This is the frame inside a prosthetic hand. Its datum is the flat wrist plate, measured outward along the hand and up from the wrist's axis. Two M3 screws, 4.5 mm above and below the axis and 13.8 mm from it toward the index finger's side, hold it to the plate, and the frame is centred on them. It carries three cross pins: the finger pivot (4 mm) at 63 out and 3 down, the thumb pivot (4 mm) at 39 out and 13 down, and a spring's 3 mm pin at 8 out and 5 up. Thumb, link, one finger's root and a 10.5 mm spring work between the pins' supports, which stand 12.2 mm apart; a second finger sits on the finger pivot outside them. The spring pulls with up to 125 N on a 3 mm pin in the thumb, 22 mm from its pivot. That pin must be stopped at 8.5° and 36° from upright, toward the fingertips. Sweat gets in; 500 a year.

Three pins need holding at two places each, and the wrist plate needs a flat face. A folded channel gives both in one piece: a web against the plate and two parallel cheeks, 12.2 mm apart inside.

It is cut from 1.52 mm sheet of 304 stainless, which stands sweat and folds to an inner radius equal to its thickness. The stresses are low. 125 N shared by two cheeks on a 3 mm pin is 14 MPa.

An arc slot in both cheeks, 3.3 mm wide and 22 mm from the thumb's pivot, follows the thumb's own pin. Its ends are the stops, so no further piece is needed. The pin also crosses the gap in which the inner finger's root swings. A plain root would meet it at about 31° from upright, short of the outer stop, and at 36° the two would overlap by 2.2 mm. No slot can cure that, so I ask the fingers' designer for a notch in the root's rear edge, 5 mm wide and 3 mm deep, centred 12 mm above the finger pivot with the hand closed. It leaves 0.8 mm beyond the pin at 36°, and the slot is cut to its full length to suit. Without the notch the hand stops at 31°, on the finger.

The cheeks are 18 mm high at the web, widen round the thumb's pivot and slot, then taper toward the finger pivot. The web has two 3.4 mm holes for the screws. The pin holes are reamed in line after folding, since a fold can't be trusted to line them up.

The model, in CadQuery:

```python
"""Hand chassis.

The wrist plate's face is at x = -11, and the hand points toward -x. From the wrist's axis, y runs toward the index finger's side and z up.
"""

from math import cos, radians, sin
import cadquery as cq

PRESS = 0.03  # holes are reamed so much under size for a pressed dowel, and so much over for a running one
HAND_OPENING, HAND_SQUEEZE = 26, 1.5  # degrees: 75 mm between fingers and thumb; and how far they may close on after their tips meet
HAND_BASE_X = (-11, -6)
CHASSIS_SHEET = 1.52
CHASSIS_Y = (7.7, 19.9)
CHASSIS_HALF = 9
CHASSIS_SCREWS = (13.8, 4.5)
HAND_PIN_D = 4
KNUCKLE = (-74, -3)
THUMB_ROOT = (-50, -13)
THUMB_TAIL, THUMB_TAIL_ANGLE, HAND_SPRING_PIN = 22, 100, (-19, 5)

DEPTH = 30  # of the side-view profile and its cutters, from y = 0


def polar(radius, angle, centre=(0, 0)):
    return centre[0] + radius * cos(radians(angle)), centre[1] + radius * sin(radians(angle))


def rounded(points):
    """A side-view polygon, extruded across the hand; a third number rounds that corner."""
    body = cq.Workplane("XZ").polyline([p[:2] for p in points]).close().extrude(-DEPTH)
    for x, z, radius in (p for p in points if len(p) == 3):
        body = body.edges(cq.selectors.NearestToPointSelector((x, DEPTH / 2, z))).fillet(radius)
    return body


def arc_slot(centre, radius, start, end, width):
    """A round-ended slot along an arc, counter-clockwise from the angle start."""
    middle = (start + end) / 2
    outer, inner = radius + width / 2, radius - width / 2
    return (
        cq.Workplane("XZ")
        .moveTo(*polar(outer, start, centre))
        .threePointArc(polar(outer, middle, centre), polar(outer, end, centre))
        .threePointArc(polar(width / 2, end + 90, polar(radius, end, centre)), polar(inner, end, centre))
        .threePointArc(polar(inner, middle, centre), polar(inner, start, centre))
        .threePointArc(polar(width / 2, start - 90, polar(radius, start, centre)), polar(outer, start, centre))
        .close()
        .extrude(-DEPTH)
    )


def folded_channel(inside, thick, radius, back):
    """Two long cheeks, joined by a web whose outer face is at x = back."""
    near, far = inside
    length, height = 80, 60

    def block(x, width, bend):
        return (
            cq.Workplane("XY", origin=(x, (near + far) / 2, 0))
            .box(length, width, height)
            .edges("|Z and >X")
            .fillet(bend)
        )

    outer = block(back - length / 2, far - near + 2 * thick, radius + thick)
    return outer.cut(block(back - thick - length / 2, far - near, radius))


def chassis_side():
    back = HAND_BASE_X[0]
    side = rounded([(back, -CHASSIS_HALF), (back, CHASSIS_HALF), (-36, CHASSIS_HALF, 10), (-45, 14.5, 4), (-63, 13, 4), (-80, -1, 4.5), (-77, -9, 4.5),
                    (-54, -22.5, 6), (-36, -CHASSIS_HALF, 10)])
    pins = cq.Workplane("XZ").pushPoints([KNUCKLE, THUMB_ROOT]).circle((HAND_PIN_D - PRESS) / 2).extrude(-DEPTH)
    spring_pin = cq.Workplane("XZ").center(*HAND_SPRING_PIN).circle((3 - PRESS) / 2).extrude(-DEPTH)
    # stops the thumb
    slot = arc_slot(THUMB_ROOT, THUMB_TAIL, THUMB_TAIL_ANGLE - HAND_SQUEEZE + 0.3, THUMB_TAIL_ANGLE + HAND_OPENING - 0.3, 3.3)
    return side.cut(pins).cut(spring_pin).cut(slot)


y, z = CHASSIS_SCREWS
screws = cq.Workplane("YZ").pushPoints([(y, z), (y, -z)]).circle(3.4 / 2).extrude(HAND_BASE_X[0] - 2)
chassis = (
    folded_channel(CHASSIS_Y, CHASSIS_SHEET, CHASSIS_SHEET, HAND_BASE_X[0])
    .intersect(chassis_side())
    .cut(screws)
)

result = chassis
```
